Each wheel of a tracked pool cleaner needs an outer face that hides its spokes and stops the track from walking off, against up to 40 N outward at the edge; a workshop must be able to take it off with a small screwdriver. From the wheel's axis and inward from its rim's end, the rim's bore is 133 mm across, the track's teeth reach in to radius 68 mm at 0.3 mm depth, and a web from 14.1 to 16.6 mm deep has six windows, each 40° wide between radius 26.4 and 38 mm; fixed gears stand beyond radius 30.2 mm from 17.7 mm deep, and a neighbouring plate leaves radius 72 mm free. A 48 mm hub cap snaps into the middle, with barbs at radius 24.75 mm that catch 1.9 mm deep, and 120,000 faces a year work in sun and chlorinated water.

To hold the track, the face reaches radius 71 mm and so covers the teeth by 3 mm. A skirt in the rim's bore centres it. The middle is dished outward by a cone, which stiffens the thin wall and makes room for the hub cap. A collar round the bore catches the cap's barbs.

Three legs pass through the web's windows and hook 1 mm behind it. At the gears' depth they stay within radius 29 mm, so they pass the fixed gears with over 1 mm to spare, and with 0.3 mm while they snap in. With 40 N at one edge, the worst leg must hold about 35 N, 1.6 MPa of plain tension in its section of 9 x 2.5 mm. But the web catches the hook up to 1.9 mm inside the leg's middle, and this bending brings the stress to about 9 MPa, and to about 11 MPa just above the hook, where the leg is only 1.9 mm thick. ASA bears both. Snapping in strains the leg by about 1.1%.

The same pull also bends the leg outward, off the web. A leg 1.9 mm thick would bend by over 0.8 mm, more than a hook of 0.6 mm, so that only friction would keep the face on. The legs are therefore 2.5 mm thick from the face down to 16 mm deep, and slimmer only deeper than that, to pass the gears. The pull bends them by under 0.5 mm, which leaves half of the 1 mm hook behind the web. The face's own bending also turns the legs outward, and about 1.5° at a leg's root would use up that half, so a sample must be pulled with 40 N at its edge.

A notch above each leg lets the mould form the hook without a slide. A screwdriver blade goes in by the same notch and pushes the leg free. ASA suits the sun.

The part in build123d (millimetres):

```python
"""Wheel face."""

import math
from functools import cache
from build123d import *

DRAFT, LEAST = 1, 0.6  # degrees: usual, and on ribs, bores and deep cores
GAP = 0.3  # between mouldings that meet
RIM_END = 30.3
RIM_BORE = 66.4
WEB_Z = (13.7, 16.2)
WINDOW_R = (26.4, 38)
FACE_R, FACE_Z, FACE_CONE, CAP_R, COLLAR_Z = 71, (31.8, 34), (35, 62), 24, 28.5  # wheel face: rim and middle, and the cone between them


def slope(degrees):
    return math.tan(math.radians(degrees))


def corners(points):
    """Each corner (x, y[, radius]) of a closed outline, with the unit vectors to the corner before and after it."""
    spots = [Vector(p[0], p[1]) for p in points]
    for k, p in enumerate(points):
        yield spots[k], (spots[k - 1] - spots[k]).normalized(), (spots[(k + 1) % len(spots)] - spots[k]).normalized(), p[2] if len(p) > 2 else 0


def wire(points, plane=Plane.XY):
    """The closed outline through these corners, rounded where a corner has a radius."""
    ends = []
    for at, back, on, radius in corners(points):
        half = math.radians(back.get_angle(on)) / 2
        run, inward = radius / math.tan(half), (back + on).normalized() if radius else back
        ends.append((at + back * run, at + inward * (radius / math.sin(half) - radius), at + on * run, radius))
    edges = []
    for (first, middle, last, radius), following in zip(ends, ends[1:] + ends[:1]):
        if radius:
            edges.append(Edge.make_three_point_arc(first, middle, last))
        edges.append(Edge.make_line(last, following[0]))
    return plane * Wire(edges)


def inset(points, by):
    """The same outline drawn smaller all round."""
    hand = math.copysign(1, sum(a[0] * b[1] - a[1] * b[0] for a, b in zip(points, points[1:] + points[:1])))
    moved = []
    for at, back, on, radius in corners(points):
        before, after = Vector(back.Y, -back.X) * hand, Vector(-on.Y, on.X) * hand
        to = at + (before + after) * (by / (1 + before.dot(after)))
        convex = math.copysign(1, on.cross(back).Z * hand)
        moved.append((to.X, to.Y, max(radius - by * convex, 0.4) if radius else 0))
    return moved


def oblong(x, y, long, wide, radius=0):
    return [(x + a * long / 2, y + b * wide / 2, radius) for a, b in ((1, -1), (1, 1), (-1, 1), (-1, -1))]


def drafted(points, z0, z1, draft=DRAFT, plane=Plane.XY):
    """A prism that has this outline at z0 and narrows by the draft toward z1."""
    if not draft:
        return Solid.extrude(Face(wire(points, plane.offset(z0))), plane.z_dir * (z1 - z0))
    return Solid.make_loft([wire(points, plane.offset(z0)), wire(inset(points, abs(z1 - z0) * slope(draft)), plane.offset(z1))], ruled=True)


def lengthwise(points, y0, y1):
    """An outline in (x, z), drawn out along y."""
    return drafted(points, -y0, -y1, 0, Plane.XZ)


NOTCH_R, NOTCH_W = 27, 10
HOOK_Z = WEB_Z[0] - 0.1


def face_notches():
    notch = drafted(oblong(NOTCH_R - 3.3, 0, 6, NOTCH_W - 0.6), HOOK_Z, FACE_Z[1] + 1, -DRAFT)
    return [Rot(0, 0, angle) * notch for angle in (0, 120, 240)]


@cache
def make_wheel_face():
    """Three legs hook behind the wheel's web; the notches over them let the mould form their barbs. z points outward along the wheel's axis, and the rim's end lies at z = 30.3."""
    (rim, middle), (flat, cone), bore = FACE_Z, FACE_CONE, CAP_R + GAP
    with BuildPart() as face:
        with BuildSketch(Plane.XZ):
            add(Face(wire([(bore, COLLAR_Z), (bore + 1.6, COLLAR_Z), (bore + 1.7, middle - 1.9), (flat, middle - 1.9), (cone, RIM_END - 0.3), (RIM_BORE - 1.8, RIM_END - 0.3), (RIM_BORE - 1.7, 26), (RIM_BORE - 0.6, 26),
                           (RIM_BORE - 0.15, 26.6), (RIM_BORE - 0.05, RIM_END), (FACE_R, RIM_END), (FACE_R - 0.05, rim, 0.6), (cone + 0.8, rim), (cone, rim + 0.5), (flat, middle), (bore + 0.1, middle)])))
        revolve(axis=Axis.Z)
        leg = [(WINDOW_R[0] - 1, middle - 1), (WINDOW_R[0] - 1, HOOK_Z - 0.6), (NOTCH_R + 0.3, HOOK_Z - 3.4), (NOTCH_R + 1.2, HOOK_Z - 3.4),
               (NOTCH_R + 1.6, HOOK_Z), (NOTCH_R + 2.2, HOOK_Z + 0.7), (NOTCH_R + 2.55, middle - 1)]  # slim beside the fixed gears, and 2.5 thick above them against bending
        with PolarLocations(0, 3):
            add(lengthwise(leg, -6, 6) & drafted(oblong(NOTCH_R, 0, 12, NOTCH_W - 1), middle, 0, LEAST))
        add(face_notches(), mode=Mode.SUBTRACT)
    return face.part


result = make_wheel_face()
```
